Each of a transformer's four low-voltage bushings is held together by its own copper stem, threaded M42 × 3, and needs the part that draws the stem up and keeps the porcelain pressed on its gasket; 1,200 are needed a year. It bears on a brass cap with a flat top 59 mm across and 63 mm in overall diameter, and the terminal that is screwed on above begins 16.2 mm over that face. The stem carries 1,443 A of alternating current, and a conductor's side pull tilts the porcelain about its gasket's edge, 45 mm from the axis, and loads the stem with 625 × 233 / 45 = 3.24 kN, outdoors in rain.

A steel ring round 1,443 A of alternating current would be heated by the flux in it, so this nut is brass. Brass C360 also cuts cleanly, and the nut is made from hexagon bar, whose flats need no milling. It is tinned.

The height is 14 mm, which leaves 2.2 mm under the terminal, so that neither bears on the other. This gives 14 / 3 = 4.7 turns of thread. Counting half the thread's cylinder as metal, the tilting load shears it with 3,240 / 924 = 3.5 MPa, so most of its strength is left for squeezing the gasket.

Across flats it measures 53.975 mm, an inch size of bar. That leaves 6 mm of wall at the flats, and the corners, at 62.3 mm, stay within the cap. Both faces are chamfered, so either can go down.

CAD program (build123d, mm):

```python
"""LV nut."""

from math import sqrt
from build123d import *

MOUTH = 0.25  # chamfer beyond an inside thread
LV_STEM = 42
LV_NUT_AF, LV_NUT_H = 53.975, 14


def outline(corners, plane=Plane.XZ):
    """A sketch through corners (u, v); a third number rounds that corner."""
    with BuildSketch(plane) as sketch:
        with BuildLine():
            Polyline([c[:2] for c in corners], close=True)
        make_face()
        for u, v, radius in (c for c in corners if len(c) == 3):
            fillet(sketch.vertices().sort_by_distance((u, v, 0))[0], radius)
    return sketch.sketch


flats = LV_NUT_AF
height = LV_NUT_H
bore = LV_STEM

corner, land, r, lead = flats / sqrt(3), flats / 2 - 0.1, bore / 2, MOUTH if bore else 0
bevel = (corner + 0.1 - land) / sqrt(3)
with BuildPart() as part:
    with BuildSketch():
        RegularPolygon(corner, 6)
    extrude(amount=height)
    mouths = [(r, height - lead), (r, lead)] if bore else []
    revolve(outline([(r + lead, 0), (land, 0), (corner + 0.1, bevel), (corner + 0.1, height - bevel), (land, height), (r + lead, height), *mouths]), Axis.Z, mode=Mode.INTERSECT)

result = part.part
```
